The base stands on the bench and carries a six-axis table-top arm. Heights are from the bench; the waist axis is the origin and x points to the rear.

- Bench: four M8 on a 134 mm square, 6 mm pins at (−73, −56) and (73, 56).
- Waist drive: Ø82 spigot, Ø108 flange seated at height 104.8, six M4 on Ø99, at 55° from x and every 50° on to 305°, and a 3 mm pin on the same circle at 130°. Its motor hangs down to 5.8 and leaves downward, with a plate of Ø81.4.
- Cable liner: Ø140.4, 88 deep, hung in the top by a 2 mm flange of Ø148, with two M2 in Ø7.4 ears at (75.5, ±8.5). Cables run inside it, round the drive, and up into the turret; the motor's two leads come straight from the connector box.
- Turret: Ø156, turning from 158.8 up.
- Connector panel: 98 x 100, at x = 111, four M3 at y = ±43, heights 9.5 and 96.5.
- Stop block: at x = 81, heights 108.5 to 158, passing on 5 kN sideways; two M6 at y = 0, heights 117 and 133, and two 6 mm pins at y = ±9.5, height 148.
- Bottom plate: Ø103, 1.5 thick, closing the drive's room from below; seated at height 4, four M3 on Ø92.

The arm tilts the drive's seat with up to 135 N m and twists it with 57. Dry factory, 600 a year.

Drive and cables both want the middle, so I nest them. An inner tower with a 6 mm wall carries the drive. Its Ø86 bore lets the motor and its plate drop out, and a window in its wall admits the motor's leads. An outer wall, also 6 mm, carries liner and stop block, and the cables have the ring between.

That hollow shape, with the connector box joined on, suits sand casting in A356: one core forms the inside, and 600 a year doesn't pay for a steel die. Outer faces have at least 1° of draft. The functional faces are then milled.

The tower ends in a ring 11 mm thick, wide enough for the Ø108 flange. A rib at the rear, 34 mm wide at its foot, gives the stop block a flat and about 9 mm of metal for its threads. The liner's two M2 holes stand there too, over the stop block's pin holes, which reach up to height 151. With 5 mm of thread they would go down to 149.7 and break about 1 mm into these, so they have 3 mm, for M2 x 5 screws, and end at 151.7. An M2 x 6 would bottom in them. The foot is 12 mm thick and stands on four 2 mm pads. The 135 N m put about 135 / 0.134 = 1 kN on a pair of bench screws, which bear on Ø18 spot faces.

CAD program (CadQuery, mm):

```python
"""Base."""

import math
import cadquery as cq

STOCK = 2  # machining stock on castings
DRAFT = 1.2
SKIN = 2  # thickness of the liner's flange
PRESS = 0.03  # interference of a dowel in its reamed hole
PITCH = {2: 0.4, 3: 0.5, 4: 0.7}
POINT = 0.3  # length of a drill's point, in diameters
BEARING_DEPTH = 17
CUP_LENGTH = 21.5
RING_WIDTH = 7.5
HUB_FLANGE = 3
HUB_GAP = 0.5
PLATE_SPIGOT = 9
CASE_PILOT = 2.5
MOUNT_Z = CASE_PILOT - BEARING_DEPTH - CUP_LENGTH - RING_WIDTH - HUB_FLANGE - HUB_GAP - PLATE_SPIGOT
PILOT_D = 82
MOUNT_PCD = 99
MOUNT_ANGLES = range(55, 306, 50)
CASE_DOWEL_ANGLE = 130

WAIST_OUTPUT_Z = 160.8
FOOT, FOOT_TOP, FOOT_CORNER, FOOT_BOLTS, PAD, PAD_HEIGHT = 160, 14, 7, 134, 30, 2
BOLT_CLEAR = 9
SPOT_D, SPOT_DEPTH = 18, 1.5  # spot faces under the bolts' washers
BAR_SPAN, BAR_LENGTH, BAR_PROUD, BAR_TOP = 132, 16, 2, 11  # locating bars: a long one in front, and two short ones at each side
BASE_HEIGHT, BASE_WALL, BASE_FLOOR = 158, 6, 10
BASE_R_LOW, BASE_R_TOP = 80, 77.3  # drafted
TOOLING_HOLE = 6.6
BASE_TOOLING = [(-61, 0), (61, 0)]
BOX_WIDTH, BOX_TOP, BOX_BACK, BOX_WALL = 100, 104, 111, 6
TOWER_R, TOWER_ROOM_R, TOWER_RING, CROWN_R = 49, 43, 11, 54.5
TOWER_TOP = WAIST_OUTPUT_Z + MOUNT_Z
BOTTOM_SEAT_Z = 4
BOTTOM_D = 103
BOTTOM_PCD = 92
STOP_FACE_X = 81
STOP_SEAT_Z = 108
STOP_RIB = 34
STOP_SCREWS = [(0, 117), (0, 133)]
STOP_DOWELS = [(-9.5, 148), (9.5, 148)]
LINER_FLANGE_R = 74
LINER_EAR = 7.4
LINER_SCREWS = [(75.5, -8.5), (75.5, 8.5)]
PANEL_SCREWS = [(y, z) for y in (-43, 43) for z in (9.5, 96.5)]


def polar(r, angle):
    return (r * math.cos(math.radians(angle)), r * math.sin(math.radians(angle)))


def spaced(pcd, angles):
    return [polar(pcd / 2, a) for a in angles]


def corners(width, height):
    return [(i * width / 2, j * height / 2) for i, j in ((1, 1), (-1, 1), (-1, -1), (1, -1))]


def top(z, x=0, y=0):
    return cq.Workplane("XY", origin=(x, y, z))


def under(z, x=0, y=0):
    return cq.Workplane(cq.Plane((x, y, z), (1, 0, 0), (0, 0, -1)))


def behind(x, z=0):
    return cq.Workplane("YZ", origin=(x, 0, z))


def rounded(width, height, radius, face):
    return face.placeSketch(cq.Sketch().rect(width, height).vertices().fillet(radius).reset())


def turned(points):
    """(radius, z) points, revolved about Z; a third number rounds that corner."""
    profile = cq.Sketch().polygon([p[:2] for p in points + points[:1]])
    for u, v, radius in (p for p in points if len(p) > 2):
        profile = profile.reset().vertices(cq.NearestToPointSelector((u, v, 0))).fillet(radius)
    return cq.Workplane("XZ").placeSketch(profile.reset()).revolve(360, (0, 0, 0), (0, 1, 0))


def milled(d, depth, face, at=((0, 0),)):
    """Holes with a flat floor, or right through."""
    return face.pushPoints(list(at)).circle(d / 2).extrude(-depth)


def stepped(d, depth, drill_d, drill_depth, face, at):
    """Blind holes, finished to a depth, with the drill's narrower end below."""
    r, core = d / 2, drill_d / 2
    cutter = turned([(0, 0), (r, 0), (r, -depth), (core, -depth), (core, -drill_depth), (0, -drill_depth - POINT * drill_d)]).val()
    return face.pushPoints(at).eachpoint(lambda place: cutter.moved(place), True)


def tapped(d, depth, face, at):
    return stepped(d, depth, d - PITCH[d], depth + 2 * PITCH[d], face, at)


def reamed(d, depth, face, at):
    return stepped(d, depth, d - (0.2 if d > 3 else 0.1), depth + 0.7, face, at)


# foot and drum
flare = turned([(0, FOOT_TOP - 1), (BASE_R_LOW + 8, FOOT_TOP - 1), (BASE_R_LOW + 8, FOOT_TOP), (BASE_R_LOW, FOOT_TOP, 6), (BASE_R_TOP, BASE_HEIGHT + STOCK), (0, BASE_HEIGHT + STOCK)])
flare = flare.intersect(rounded(FOOT + 1, FOOT + 1, FOOT_CORNER, top(PAD_HEIGHT)).extrude(20, taper=DRAFT))
drum = turned([(0, FOOT_TOP), (BASE_R_LOW, FOOT_TOP), (BASE_R_TOP, BASE_HEIGHT + STOCK), (0, BASE_HEIGHT + STOCK)])
base = (
    rounded(FOOT + 1, FOOT + 1, FOOT_CORNER, top(PAD_HEIGHT))
    .extrude(FOOT_TOP - PAD_HEIGHT, taper=DRAFT)
    .union(flare)
    .union(drum)
)

# pads and locating bars
for x, y in corners(FOOT - PAD, FOOT - PAD):
    base = base.union(rounded(PAD, PAD, FOOT_CORNER, under(PAD_HEIGHT, x, y)).extrude(PAD_HEIGHT + STOCK, taper=3))
base = base.union(rounded(8, BAR_SPAN, 2, top(PAD_HEIGHT, 4 - FOOT / 2 - BAR_PROUD)).extrude(BAR_TOP - PAD_HEIGHT, taper=DRAFT))
for x, y in corners(BAR_SPAN - BAR_LENGTH, FOOT + 2 * BAR_PROUD - 8):
    base = base.union(rounded(BAR_LENGTH, 8, 2, top(PAD_HEIGHT, x, y)).extrude(BAR_TOP - PAD_HEIGHT, taper=DRAFT))

# connector box, blended into the drum
half, back = BOX_WIDTH / 2 + 1.5, BOX_BACK + STOCK + 2  # at the parting, from which the box draws in
box = (
    top(PAD_HEIGHT, (40 + back) / 2)
    .rect(back - 40, 2 * half)
    .extrude(BOX_TOP - PAD_HEIGHT, taper=DRAFT)
    .edges("|X and >Z")
    .fillet(3)
)
base = (
    base.union(box)
    .edges(cq.selectors.BoxSelector((50, -60, 2 * FOOT_TOP), (82, 60, BOX_TOP + 6)))
    .fillet(3)
)

# rib for the stop block
base = base.union(
    rounded(18, STOP_RIB, 3, top(BOX_TOP - 1, STOP_FACE_X + STOCK + 1 - 9))
    .extrude(BASE_HEIGHT + STOCK - BOX_TOP + 1, taper=DRAFT)
)

# Cable room round the tower, motor room in it, and the connector box.
crown, lip = TOWER_TOP + STOCK, PILOT_D / 2 - STOCK
room = turned([
    (0, -STOCK), (TOWER_ROOM_R, -STOCK), (TOWER_ROOM_R, TOWER_TOP - TOWER_RING, 3), (lip, TOWER_TOP - TOWER_RING), (lip, crown), (CROWN_R, crown),
    (CROWN_R, TOWER_TOP - TOWER_RING), (TOWER_R, TOWER_TOP - TOWER_RING - 6, 5), (TOWER_R, BASE_FLOOR, 3), (BASE_R_LOW - BASE_WALL, BASE_FLOOR, 3),
    (BASE_R_TOP - BASE_WALL, BASE_HEIGHT + STOCK + 1), (0, BASE_HEIGHT + STOCK + 1),
])
opening = rounded(BOX_WIDTH - 2 * BOX_WALL, BOX_TOP - BASE_FLOOR - BOX_WALL, 14, behind(CROWN_R + 1, (BOX_TOP - BOX_WALL + BASE_FLOOR) / 2))
room = room.union(opening.extrude(BOX_BACK + STOCK + 2 - CROWN_R))
room = room.union(rounded(36, 56, 10, behind(TOWER_ROOM_R - 10, 44)).extrude(20))
base = base.cut(room)

# machined faces
base = (
    base.cut(under(0).rect(300, 300).extrude(STOCK + 3))
    .cut(top(BASE_HEIGHT).rect(300, 300).extrude(STOCK + 3))
    .cut(behind(BOX_BACK).rect(300, 300).extrude(STOCK + 3))
    .cut(behind(STOP_FACE_X, STOP_SEAT_Z + 30).rect(60, 60).extrude(STOCK + 3))
)

# holes in the foot and under the tower
bolts = corners(FOOT_BOLTS, FOOT_BOLTS)
base = (
    base.cut(milled(TOOLING_HOLE, BASE_FLOOR, under(0), BASE_TOOLING))
    .cut(milled(BOLT_CLEAR, FOOT_TOP, under(0), bolts))
    .cut(milled(SPOT_D, SPOT_DEPTH, top(FOOT_TOP), bolts))
    .cut(reamed(6, 8, under(0), [(-73, 56), (73, -56)]))
    .cut(milled(BOTTOM_D + 1, BOTTOM_SEAT_Z - 1, under(1)))
    .cut(tapped(3, 6, under(BOTTOM_SEAT_Z), spaced(BOTTOM_PCD, (45, 135, 225, 315))))
)

# where the tower takes the waist's cartridge: pilot, dowel and six threads
pilot_r, pilot_end = PILOT_D / 2, TOWER_TOP - TOWER_RING - 0.5
pilot = turned([(0, TOWER_TOP), (pilot_r + 0.5, TOWER_TOP), (pilot_r, TOWER_TOP - 0.5), (pilot_r, pilot_end), (0, pilot_end)])
base = (
    base.cut(pilot)
    .cut(milled(2 * CROWN_R + 4, STOCK + 0.5, top(TOWER_TOP + STOCK + 0.5)))
    .cut(tapped(4, 8.5, top(TOWER_TOP), spaced(MOUNT_PCD, MOUNT_ANGLES)))
    .cut(reamed(3, 5.5, top(TOWER_TOP), spaced(MOUNT_PCD, [CASE_DOWEL_ANGLE])))
)

# liner, panel and stop block
base = (
    base.cut(milled(2 * LINER_FLANGE_R + 0.6, SKIN, top(BASE_HEIGHT)))
    .cut(milled(LINER_EAR + 0.6, SKIN, top(BASE_HEIGHT), LINER_SCREWS))
    .cut(tapped(2, 3, top(BASE_HEIGHT - SKIN), LINER_SCREWS))  # for M2 x 5 screws; they end above the stop block's pin holes
    .cut(tapped(3, 7, behind(BOX_BACK), PANEL_SCREWS))
    .cut(milled(6, 11, behind(STOP_FACE_X), STOP_SCREWS))
    .cut(milled(6 - PRESS, 11, behind(STOP_FACE_X), STOP_DOWELS))
)

result = base
```
